Where a diagonal brace of a floor frame runs into a long beam, the two 40 mm wide profile faces enclose a corner of 45°, and this bracket ties them together inside it. Each face has an 8 mm slot along its middle that takes M6 slot nuts at any distance from the corner. If a castor jams while the frame is pushed, about 750 N runs along the brace. The screws must be reachable with a hexagon key once both profiles are in place. Along the beam there are 120 mm free from the corner's tip. Yearly need: 40 pieces.

A 45° corner leaves little room for a key, so the screw positions come first. At 80 mm from the tip, the opposite face is 80 mm away, enough for screw and key. Each leg therefore runs to 90 mm and has one 6.6 mm hole at 80.

One M6 clamped with about 6 kN holds 0.15 x 6 = 0.9 kN by friction, above the 750 N.

The legs are 6 mm thick under the heads. A 3 mm web joins them 62 mm out and closes the triangle, so the legs cannot fold together. The bracket is 36 mm wide and stays inside the 40 mm faces. Its nose is cut off 14 mm from the tip.

It is milled from 6061-T6 plate, which needs no tooling. A triangular window takes out about 83 g and leaves 4 mm along the legs. Its corners have a radius of 3.5 mm, so a 6 mm cutter can go through the full width.

CAD program (CadQuery, mm):

```python
"""Sharp bracket."""

import math
import cadquery as cq

CLEAR = {2.5: 2.9, 3: 3.4, 4: 4.5, 5: 5.5, 6: 6.6, 8: 9}
BRACKET_W = 36
BRACKET_T = 6
SHARP_NOSE, SHARP_WEB, SHARP_HOLE, SHARP_LEG = 14, 62, 80, 90  # along each leg, from the corner's tip
WINDOW_WALL, WINDOW_RIB = 4, 3  # what the window leaves along the legs, and at the web
WINDOW_R = 3.5  # the window's corners are round


def polar(r, angle, z=0.0):
    return cq.Vector(r * math.cos(math.radians(angle)), r * math.sin(math.radians(angle)), z)


def bracket_holes(angle, at, t=BRACKET_T):
    """The two screw seats of a bracket whose legs lie along +x and at the angle."""
    return [
        cq.Plane(origin=(at, t, 0), xDir=(1, 0, 0), normal=(0, 1, 0)),
        cq.Plane(origin=polar(at, angle) + polar(t, angle - 90), xDir=polar(1, angle), normal=polar(1, angle - 90)),
    ]


def bracket_corners(angle, leg):
    """The outline of a brace bracket, from its first leg's corners (along, off the face, radius)."""
    first = [(cq.Vector(u, v, 0), r) for u, v, r in leg]
    other = [(polar(u, angle) + polar(v, angle - 90), r) for u, v, r in leg[::-1]]
    return first + other


def bracket_window(angle, web):
    """The triangle between a bracket's legs and its web."""
    half = math.radians(angle / 2)
    apex = WINDOW_WALL / math.sin(half)
    base = web * math.cos(half) + BRACKET_T * math.sin(half) - WINDOW_RIB
    wide = (base - apex) * math.tan(half)
    return [polar(u, angle / 2) + polar(v, angle / 2 + 90) for u, v in [(apex, 0), (base, -wide), (base, wide)]]


corners = bracket_corners(
    45,
    [(SHARP_NOSE, 0, 0), (SHARP_LEG, 0, 0), (SHARP_LEG, BRACKET_T, 1.5), (SHARP_WEB, BRACKET_T, 7)],
)

bracket = (
    cq.Workplane("XY")
    .workplane(offset=-BRACKET_W / 2)
    .polyline([p for p, r in corners])
    .close()
    .extrude(BRACKET_W)
)
for p, r in corners:
    if r:
        bracket = bracket.edges("|Z").edges(cq.selectors.NearestToPointSelector(p.toTuple())).fillet(r)

window = (
    cq.Workplane("XY")
    .workplane(offset=-BRACKET_W)
    .polyline(bracket_window(45, SHARP_WEB))
    .close()
    .extrude(2 * BRACKET_W)
    .edges("|Z")
    .fillet(WINDOW_R)
)
bracket = bracket.cut(window)

for seat in bracket_holes(45, SHARP_HOLE):
    bracket = bracket.cut(cq.Workplane(seat).circle(CLEAR[6] / 2).extrude(-(BRACKET_T + 1)))

result = bracket
```
